This cover protects a palm-size quadcopter's electronics and carries its tilting camera. Sizes in mm from the craft's centre on the floor, z up, nose toward -y, left toward +x.

- It rests on four rubber mounts at z = 15.8, on the x and y axes, 18.03 out. Screws of 1.2 with 3.7 washer heads go in from above.
- The camera tilts about an x axis through y = -5.8, z = 27.2, from level to 45 degrees up. Its bracket is 15.6 wide at the pivot and is clamped by an M2 x 5 screw from each side, heads 3.5 across. The lens, 10 across, ends 11.7 ahead of the axis.
- Ducts 36 across stand at (±23, ±23), up to z = 15.5.
- Two 1.6 battery wires leave at the rear right, and two 0.7 antenna leads upward and rearward.
- The board below needs air.

Expect 10 N pushes from above and 2 m falls. Height limit z = 45; 12,000 a year.

It must take knocks while being thin and closely shaped, so it is injection moulded in polycarbonate, with a wall of 1.1 mm.

Four feet, 5.5 mm across and 1.1 mm thick, lie on the mounts. Above each, the body is cut away to at least 4.2 mm across, so the washer heads and a driver go straight down. The front screw goes in before the pivot screws, with the camera held 3 mm back, because in its place the lens hangs over that screw at any tilt.

Flat pads inside the cheeks stand 15.6 mm apart, and the pivot screws clamp them to the bracket. Their heads lie in U-shaped recesses that open upward, so these draw with the mould's upper half. Slides are left for the lens opening and the pivot holes.

The rim round the lens is over 13 mm wide inside. It stops the lens at 9.7 degrees down and 54 up, beyond the range asked. Its top, at 39.7 mm, is the canopy's highest point.

Cut-outs between the side and rear feet let the battery wires out. Six 1.7 mm vents and a 5.7 mm tail opening pass air and the antenna leads.

CAD program (build123d, mm):

```python
"""Canopy."""

import functools
import math
from build123d import *

BOARD_PATTERN = 25.5  # whoop standard, turned 45 degrees
POST_AT = BOARD_PATTERN / math.sqrt(2)
POSTS = [(0, -POST_AT), (POST_AT, 0), (0, POST_AT), (-POST_AT, 0)]
DRAFT = 1
SLOPE = math.tan(math.radians(DRAFT))
SHUT_OFF = 3  # the least lean of faces on which the two halves of a mould meet
SHUT_SLOPE = math.tan(math.radians(SHUT_OFF))
WALL = 1.1  # polycarbonate doesn't fill a thinner one in this shop
FOOT_Z, FOOT_T, FOOT_D, FOOT_HOLE = 15.8, 1.1, 5.5, 1.4
HEAD_ROOM, CHIN_ROOM = 4.2, 4.6  # round the screw heads, and up through the rim's chin
LEG_SOLID = 14.8  # from here out the side legs are solid, and a web ties each to its foot
CHEEKS = {
    15: [(0, -16.4), (3, -16), (5.4, -14.3), (8.2, -12.1), (11.5, -9.2), (15, -5.8), (18.2, -2.5), (19.8, 2)],
    18: [(0, -15.7), (2.9, -15.3), (5.3, -14), (8.1, -11.9), (11, -8.9), (13.9, -5.7), (16, -2.4), (17.4, 2)],
    21: [(0, -15.1), (2.9, -14.8), (5.3, -13.8), (7.9, -11.7), (10.4, -8.5), (12.3, -5.5), (13.4, -2.3), (15, 2)],
    24.5: [(0, -14.6), (2.9, -14.3), (5.3, -13.6), (7.7, -11.5), (9.6, -8.1), (10.5, -5.2), (11, -2.3), (12.4, 2)],
    29: [(0, -14), (2.9, -13.7), (5.3, -13), (7.5, -11.2), (9, -7.8), (9.6, -5), (9.9, -2.3), (10.7, 2)],
    33: [(0, -12.2), (2.9, -12), (5.3, -11.5), (7.4, -10.2), (8.7, -7.5), (9.3, -4.9), (9.5, -2.3), (9.7, 2)],
    36: [(0, -10), (2.9, -9.8), (5.1, -9.4), (7.1, -8.4), (8.5, -6.7), (9.1, -4.7), (9.2, -2.2), (9.3, 2)],
    39.5: [(0, -7), (2.8, -6.8), (4.8, -6.4), (6.4, -5.7), (7.7, -4.7), (8.5, -3.4), (8.8, -1.8), (8.9, 2)],
}
ROOF_X = (0, 2.5, 5, 7.2, 8.6, 10.5, 14, 21)
ROOF = {
    -18: (36.4, 36.2, 35.6, 34.6, 34, 33, 31, 27),
    -9: (37.8, 37.6, 36.9, 35.7, 35.5, 35.2, 33.4, 28),
    -5: (38, 37.8, 37.2, 36.3, 36.9, 36.7, 34.6, 28),
    -1.5: (37.7, 37.5, 36.8, 35.8, 36.2, 36, 33.6, 27),
    1.5: (36.9, 36.6, 35.7, 34.5, 34.1, 33.4, 31, 25),
    4.5: (35.2, 34.6, 33.6, 32.2, 31.2, 29.9, 27, 21),
    7.5: (32.5, 31.6, 30.4, 28.9, 27.7, 26, 23, 17),
    10.5: (28.4, 27.4, 26.1, 24.5, 23.3, 21.6, 18.6, 13),
    13.5: (23, 22, 20.6, 19, 17.8, 16.2, 13.4, 8),
    18: (13.4, 12.5, 11.2, 9.8, 8.8, 7.4, 5, 2),
}
CUT_FRONT = [(24, -0.9), (16.2, -1.7), (11, -2.6), (9.1, 0.5)]  # the cut-outs between the side and rear feet, in plan
CUT_TAIL = [(8.2, 4.4), (6.9, 9.5), (4.6, 13.8), (2.2, 17), (1.2, 23)]
RIM_W, RIM_T = 15.8, 1.15
RIM = {-17.5: (19.3, 9, 46.9, 9.6), -3.5: (19.05, 8, 37.1, 8.4)}
RIM_FACE, RIM_KNEE = [(-16.5, 16), (-16.5, 32.3), (-4.4, 42)], 8  # seen from the side
ARCH_HALF, ARCH_RISE, BAND_H, BAND_PROUD = 10.2, 2.4, 1.6, 0.25
VENTS, VENT_D = [(6, 0.2), (5.05, 3), (4.1, 5.7)], 1.7
HATCH_Y, HATCH_D = 9.6, 5.7
DIMPLE_Y, DIMPLE_D, DIMPLE_Z, PIP_D = -1.7, 2.6, 37.4, 0.8
CHIN = [(3.2, 16.5), (4.6, 20), (7.3, 23.5)]  # the edge of the raised chin, seen from the front
SEAM_Y, SEAM_W, SEAM_PROUD, SEAM_TOP = -12, 0.2, 0.08, 23.8  # a fine tool line down each cheek
PIVOT_Y, PIVOT_Z, PIVOT_HOLE = -5.8, 27.2, 2.2
RECESS_X, RECESS_W, RECESS_MOUTH, RECESS_DEPTH = 8.9, 5.2, 7.4, 2.8
CHEEK_PAD_X, CHEEK_PAD_W = 7.8, 7.2  # the camera's bracket bears here
UP = (Align.CENTER, Align.CENTER, Align.MIN)
DOWN = (Align.CENTER, Align.CENTER, Align.MAX)


def even(rows, count):
    """Rows at even steps, on curves that pass through the given ones and never overshoot them."""
    keys, values = list(rows), list(rows.values())
    steps = [b - a for a, b in zip(keys, keys[1:])]
    rates = [[(v - u) / h for u, v in zip(a, b)] for a, b, h in zip(values, values[1:], steps)]
    slopes = [rates[0], *([2 * p * q / (p + q) if p * q > 0 else 0 for p, q in zip(a, b)] for a, b in zip(rates, rates[1:])), rates[-1]]
    out = []
    for i in range(count):
        at = keys[0] + (keys[-1] - keys[0]) * i / (count - 1)
        k = min(sum(key <= at for key in keys) - 1, len(steps) - 1)
        t, h = (at - keys[k]) / steps[k], steps[k]
        out.append((at, [(1 + 2 * t) * (1 - t) ** 2 * a + t * (1 - t) ** 2 * h * p + t * t * (3 - 2 * t) * b + t * t * (t - 1) * h * q
                         for a, b, p, q in zip(values[k], values[k + 1], slopes[k], slopes[k + 1])]))
    return out


def across(items, k):
    """From the neighbour before item k to the one after it."""
    return items[min(k + 1, len(items) - 1)] - items[max(k - 1, 0)]


def spline(points):
    return Edge.make_spline([Vector(p) for p in points], parameters=list(range(len(points))))


def lines(*points):
    return [Edge.make_line(a, b) for a, b in zip(points, points[1:])]


@functools.cache
def cheeks(wall=0):
    """The upright body: nose, cheeks and legs, drawn in by wall."""
    rows = even({z: [v for p in row for v in p] for z, row in CHEEKS.items()}, 12)
    grid = [[Vector(row[i], row[i + 1], z) for i in range(0, len(row), 2)] for z, row in rows]
    sections = []
    for k, row in enumerate(grid):
        half = []
        for i, p in enumerate(row):
            normal = (across(row, i) if i else Vector(1, 0, 0)).cross(across([r[i] for r in grid], k)).normalized()
            flat = Vector(normal.X, normal.Y, 0)
            half.append(p - flat * (wall / flat.length**2))
        half.append(Vector(half[-1].X + 1.5, 7, half[-1].Z))
        points = [Vector(-p.X, p.Y, p.Z) for p in half[:0:-1]] + half
        a, b, back = points[0], points[-1], Vector(0, 16 - wall, 0)
        sections.append(Wire([spline(points), *lines(b, b + back, a + back, a)]))
    return Solid.make_loft(sections)


@functools.cache
def roof(wall=0):
    """All that lies under the crown and the ridged tail, lowered by wall."""
    rows = even(ROOF, 16)
    grid = [[Vector(x, y, z) for x, z in zip(ROOF_X, row)] for y, row in rows]
    sections = []
    for k, row in enumerate(grid):
        half = [p - Vector(0, 0, wall / across(row, i).cross(across([r[i] for r in grid], k)).normalized().Z) for i, p in enumerate(row)]
        other = [Vector(-p.X, p.Y, p.Z) for p in half]
        a, b = other[-1], half[-1]
        sections.append(Wire([spline(other[::-1]), spline(half), *lines(b, Vector(b.X, b.Y, -5), Vector(a.X, a.Y, -5), a)]))
    return Solid.make_loft(sections)


def rim_oval(y, wall, draft):
    """The rim's outline at y, drawn in by wall; with draft 1 its flanks and bottom widen toward the front, with -1 they narrow."""
    (y0, front), (y1, back) = RIM.items()
    bottom, lower, top, upper = (a + (b - a) * (y - y0) / (y1 - y0) for a, b in zip(front, back))
    lean = math.hypot(1, (front[2] - back[2]) / (y1 - y0))
    grow = draft * (y0 + 3 - y) * SLOPE * 0.7
    half = RIM_W / 2 - wall + grow
    with BuildSketch(Plane.XZ.offset(-y)) as oval:
        with BuildLine():
            low = EllipticalCenterArc((0, bottom + lower), half, lower - wall + 3 * grow * (draft > 0), start_angle=180, arc_size=180)
            high = EllipticalCenterArc((0, top - upper), half - 0.12, upper - wall * lean, start_angle=0, arc_size=180)
            Line(low @ 1, high @ 0)
            Line(high @ 1, low @ 0)
        make_face()
    return oval.sketch


def rim_tube(wall, draft, short=0):
    front, back = RIM
    return Solid.make_loft([rim_oval(y, wall, draft).wire() for y in (front, back - short)], ruled=True)


def rim():
    with BuildPart() as part:
        add(rim_tube(0, -1))
        with BuildSketch(Plane.YZ):
            with BuildLine():
                FilletPolyline(*RIM_FACE, radius=RIM_KNEE)
                Polyline(RIM_FACE[-1], (0, RIM_FACE[-1][1]), (0, RIM_FACE[0][1]), RIM_FACE[0])
            make_face()
        extrude(amount=RIM_W, both=True, mode=Mode.INTERSECT)
    return part.part


def lens_way():
    return rim_tube(RIM_T, 1, 0.8)


def arch(higher=0, reach=4):
    """The arch under the left skirt, between the front and the side foot."""
    with BuildPart() as part:
        with BuildSketch(Plane((POST_AT / 2, -POST_AT / 2, FOOT_Z), x_dir=(1, 1, 0), z_dir=(1, -1, 0))):
            with BuildLine():
                ThreePointArc((-ARCH_HALF, higher), (0, ARCH_RISE + higher), (ARCH_HALF, higher))
                Polyline((ARCH_HALF, higher), (ARCH_HALF + 2 * higher, -0.5), (-ARCH_HALF - 2 * higher, -0.5), (-ARCH_HALF, higher))
            make_face()
        extrude(amount=reach, both=True)
    return part.part


def chin():
    """From the front foot up to the rim, widening as it rises."""
    other = [(-x, z) for x, z in CHIN]
    with BuildPart() as part:
        with BuildSketch(Plane.XZ.offset(-SEAM_Y)):
            with BuildLine():
                ThreePointArc(*CHIN)
                ThreePointArc(*other)
                Line(CHIN[-1], other[-1])
                Polyline(CHIN[0], (CHIN[0][0], FOOT_Z - 0.3), (other[0][0], FOOT_Z - 0.3), other[0])
            make_face()
        extrude(amount=POST_AT + SEAM_Y)
    return part.part


def cut_out():
    """The opening between the left and the rear foot; it widens upward."""
    with BuildPart() as part:
        for z, grow in ((FOOT_Z - 1, -0.2), (41, 0.3)):
            front = [(x - grow, y - grow) for x, y in CUT_FRONT]
            tail = [front[-1]] + [(x - grow, y) for x, y in CUT_TAIL]
            with BuildSketch(Plane.XY.offset(z)):
                with BuildLine():
                    Polyline(*front)
                    Spline(*tail)
                    Polyline(tail[-1], (front[0][0], tail[-1][1]), front[0])
                make_face()
        loft()
    return part.part


def u_shape(x, width, low=0):
    """Round under the pivot and open upward, on the plane at x."""
    with BuildSketch(Plane.YZ.offset(x)) as shape:
        with Locations((PIVOT_Y, PIVOT_Z - low)):
            Circle(width / 2)
            Polygon((-width / 2, 0), (width / 2, 0), (width / 2 + 0.3, 14), (-width / 2 - 0.3, 14), align=None)
    return shape.sketch


def recess():
    """The channel in the left cheek in which the pivot screw's head lies."""
    with BuildPart() as part:
        loft([u_shape(RECESS_X, RECESS_W), u_shape(RECESS_X + RECESS_DEPTH, RECESS_MOUTH)])
    return part.part


def pivot_hole():
    return Solid.make_cylinder(PIVOT_HOLE / 2, 3, Plane((CHEEK_PAD_X - 0.5, PIVOT_Y, PIVOT_Z), z_dir=(1, 0, 0)))


def cheek_pad():
    with BuildPart() as part:
        extrude(u_shape(CHEEK_PAD_X - 0.3, CHEEK_PAD_W), amount=4)
        split(bisect_by=Plane((CHEEK_PAD_X, 0, PIVOT_Z), z_dir=(1, 0, 0.01)))
    return part.part


def both(shape):
    return [shape, shape.mirror(Plane.YZ)]


def above_feet():
    return Solid.make_box(60, 60, 30, Plane((-30, -30, FOOT_Z)))


@functools.cache
def canopy_room():
    """The hollow under the canopy."""
    with BuildPart() as room:
        add(cheeks(WALL))
        add(roof(WALL), mode=Mode.INTERSECT)
        add(both(cheek_pad()), mode=Mode.SUBTRACT)
        for side in (1, -1):
            split(bisect_by=Plane((side * LEG_SOLID, 0, FOOT_Z), z_dir=(-side, 0, -SHUT_SLOPE)))
    return room.part


@functools.cache
def canopy_body():
    """The canopy's outside as one solid, before it is hollowed and pierced."""
    with BuildPart() as band:
        add(cheeks(-BAND_PROUD))
        add(chin() + both(arch(BAND_H)), mode=Mode.INTERSECT)
    with BuildPart() as seam:
        add(cheeks(-SEAM_PROUD))
        with Locations((0, SEAM_Y + SEAM_W, SEAM_TOP)):
            Box(2 * POST_AT, SEAM_W, SEAM_TOP - FOOT_Z - ARCH_RISE, align=DOWN, mode=Mode.INTERSECT)
    with BuildPart() as body:
        add(cheeks())
        add(roof(), mode=Mode.INTERSECT)
        add(band.part)
        add(seam.part)
        add(rim())
        add(above_feet(), mode=Mode.INTERSECT)
        add(both(cut_out()) + both(recess()), mode=Mode.SUBTRACT)
        for (x, y), room in zip(POSTS, (CHIN_ROOM, HEAD_ROOM, HEAD_ROOM, HEAD_ROOM)):
            with Locations((x, y, FOOT_Z + FOOT_T - 0.2)):
                Cone(room / 2, room / 2 + 0.1, 6, align=UP, mode=Mode.SUBTRACT)
        with Locations((0, DIMPLE_Y, DIMPLE_Z)):
            Cone(DIMPLE_D / 2 - 0.2, DIMPLE_D / 2 + 0.3, 1, align=UP, mode=Mode.SUBTRACT)
            Cone(PIP_D / 2, PIP_D / 2 - 0.1, 0.2, align=UP)
    return body.part


def canopy_feet():
    with BuildPart() as feet:
        with BuildSketch(Plane.XY.offset(FOOT_Z)):
            with Locations(*POSTS):
                Circle(FOOT_D / 2)
            with Locations((0, -POST_AT)):
                Polygon((-FOOT_D / 2, 0), (FOOT_D / 2, 0), (FOOT_D / 2 + 0.6, 2.9), (-FOOT_D / 2 - 0.6, 2.9), align=None)
            for side in (1, -1):
                Polygon(*[(side * x, y) for x, y in ((LEG_SOLID + 0.1, -2.7), (POST_AT - 1, -2.4), (POST_AT - FOOT_D / 2 + 0.1, 0.5))][::side], align=None)
        extrude(amount=FOOT_T)
    return feet.part


def roof_pins():
    """Six vents and the opening in the tail."""
    with BuildPart() as pins:
        with Locations(*[(s * x, y, 29) for x, y in VENTS for s in (1, -1)]):
            Cone(VENT_D / 2 - 0.1, VENT_D / 2 + 0.1, 10, align=UP)
        with Locations((0, HATCH_Y, 19)):
            Cone(HATCH_D / 2 - 0.2, HATCH_D / 2 + 0.2, 18, align=UP)
    return pins.part


def foot_holes():
    return [Solid.make_cylinder(FOOT_HOLE / 2, FOOT_T, Plane((x, y, FOOT_Z))) for x, y in POSTS]


with BuildPart() as canopy:
    add(canopy_body())
    add(canopy_room(), mode=Mode.SUBTRACT)
    add(canopy_feet())
    add(lens_way(), mode=Mode.SUBTRACT)
    add(roof_pins(), mode=Mode.SUBTRACT)
    add(both(arch()) + both(pivot_hole()) + foot_holes(), mode=Mode.SUBTRACT)

result = canopy.part
```
